- Seats a microphone in the front of a driving pet camera, so that it hears the room and not the motors.
- Datum: floor of the visor's cup, depth measured backward.
- Cup: 5.7 mm across, 3 mm deep. A 1.4 mm sound hole enters its floor 0.4 mm off centre.
- Microphone: can 4 mm across, 1.5 mm high, with a 2.6 mm dust cloth, 0.2 mm thick, over its port. Two wires are soldered to its back.
- It is pushed in by hand, without glue.
- 60,000 a year.

Two things spoil the sound here: shaking through the visor, and air that leaks past the microphone from inside the body. A soft sleeve deals with both, so the boot is pressed in silicone.

It is 6 mm across for a 5.7 mm cup, and its bore is 3.8 mm for a 4 mm can. Both fits squeeze, so they seal and hold without glue.

A floor 0.8 mm thick keeps the can off the visor. Its 3.2 mm hole clears the dust cloth and covers the whole of the off-centre sound hole, yet leaves a shoulder for the can's rim. The boot fills the cup's 3 mm depth, which leaves 0.7 mm of wall behind the can, round the solder joints.

The part in CadQuery (millimetres):

```python
"""Microphone boot."""

import cadquery as cq

BOOT_D = 6
BOOT_L = 3
BOOT_FLOOR = 0.8
ELECTRET_MIC_D = 4  # diameter of the can
ELECTRET_MIC_FELT = 2.6  # diameter of the dust cloth

result = (
    cq.Workplane("XY")
    .circle(BOOT_D / 2)
    .extrude(-BOOT_L)
    .cut(
        cq.Workplane("XY")
        .workplane(offset=-BOOT_FLOOR)
        .circle(ELECTRET_MIC_D / 2 - 0.1)
        .extrude(-BOOT_L)
    )
    .cut(cq.Workplane("XY").circle(ELECTRET_MIC_FELT / 2 + 0.3).extrude(-BOOT_L))
)
```
